The counterbalance cylinder swings on two trunnions in a cradle of the robot's column. This part holds the barrel and passes its pull of up to 50 kN to them.

Datum is the point where the barrel's axis crosses the trunnion axis.
- The barrel is 96 mm outside. Its 108 mm shoulder bears against this part 35 mm ahead of the datum.
- Four M16 screws come from the cylinder head, at ±47 mm across and ±47 mm up, and reach 20 mm past that plane.
- Each trunnion bush is 46 mm outside and 35 mm long, with a collar 11.5 mm thick.
- The cradle's faces are 320 mm apart.
- Two accumulators of 90 mm diameter run past above and below, with their centres 112 mm from the barrel's axis.

It swings slowly through a few tens of degrees. Make 400 a year.

All interfaces are round holes from three sides, so a sawn piece of flat bar needs only boring and tapping. I use 7075-T6, anodised.

The width is 296 mm. With both bush collars it fills 319 of the cradle's 320 mm. The height is 130 mm, which leaves 2 mm to each accumulator. The thickness of 70 mm lies evenly about the trunnions and ends at the barrel's shoulder.

Each trunnion takes 25 kN, about 83 mm outside the screws, which makes 2.1 kN m of bending. The weakest section lies beside the 96 mm bore, where two strips of 17 × 70 mm remain. They see 75 N/mm², little for this alloy.

The M16 threads are cut 24 mm deep for the screws' 20 mm, and stay 10 mm from the bore and from the outer faces. The bush seats are 37 mm deep, so each bush rests on its collar and not on the floor.

CAD program (FreeCAD, mm):

```python
"""Cylinder yoke."""

import math

import FreeCAD as App
import Part
from FreeCAD import Vector


def corners(u, v, centre=(0, 0)):
    return [(centre[0] + i * u, centre[1] + j * v) for i, j in ((1, -1), (1, 1), (-1, 1), (-1, -1))]


LEAD_IN = 0.5
PITCH = {3: 0.5, 4: 0.7, 5: 0.8, 6: 1, 8: 1.25, 10: 1.5, 12: 1.75, 16: 2, 20: 2.5, 24: 3}
YOKE = (70, 296, 130)
TIE_SCREWS = corners(47, 47)


def bore(d, depth, mouth, way):
    """A flat-bottomed bore with a lead-in, open toward `way` at `mouth`."""
    r = d / 2
    return [
        Part.makeCylinder(r, depth, mouth, -way),
        Part.makeCone(r + LEAD_IN, r, LEAD_IN, mouth, -way),
    ]


def drilled(d, depth, chip_room=3):
    """Diameter and full depth of the drilled hole, which a tap may follow."""
    pitch = PITCH[d]
    return round(d - pitch + 0.001, 1), depth + chip_room * pitch  # chip_room: pitches of drilled hole under a tap


def tap(d, depth, mouth, way):
    """A tapped hole. Drilled holes end in the drill's point."""
    core, deep = drilled(d, depth)
    r = core / 2
    tip = r * math.tan(math.radians(20))
    return [
        Part.makeCylinder(d / 2, depth, mouth, -way),
        Part.makeCylinder(r, deep, mouth, -way),
        Part.makeCone(r, 0, tip, mouth - way * deep, -way),
    ]


def make_cylinder_yoke():
    length, width, height = YOKE
    yoke = Part.makeBox(length, width, height, Vector(-length / 2, -width / 2, -height / 2))

    x, y = Vector(1, 0, 0), Vector(0, 1, 0)
    cuts = bore(96, length, Vector(length / 2, 0, 0), x)
    for v, w in TIE_SCREWS:
        cuts += tap(16, 24, Vector(length / 2, v, w), x)
    cuts += bore(46, 37, Vector(0, width / 2, 0), y)
    cuts += bore(46, 37, Vector(0, -width / 2, 0), -y)

    for tool in cuts:
        yoke = yoke.cut(tool)
    return yoke.removeSplitter()


result = make_cylinder_yoke()
Part.show(result)
```
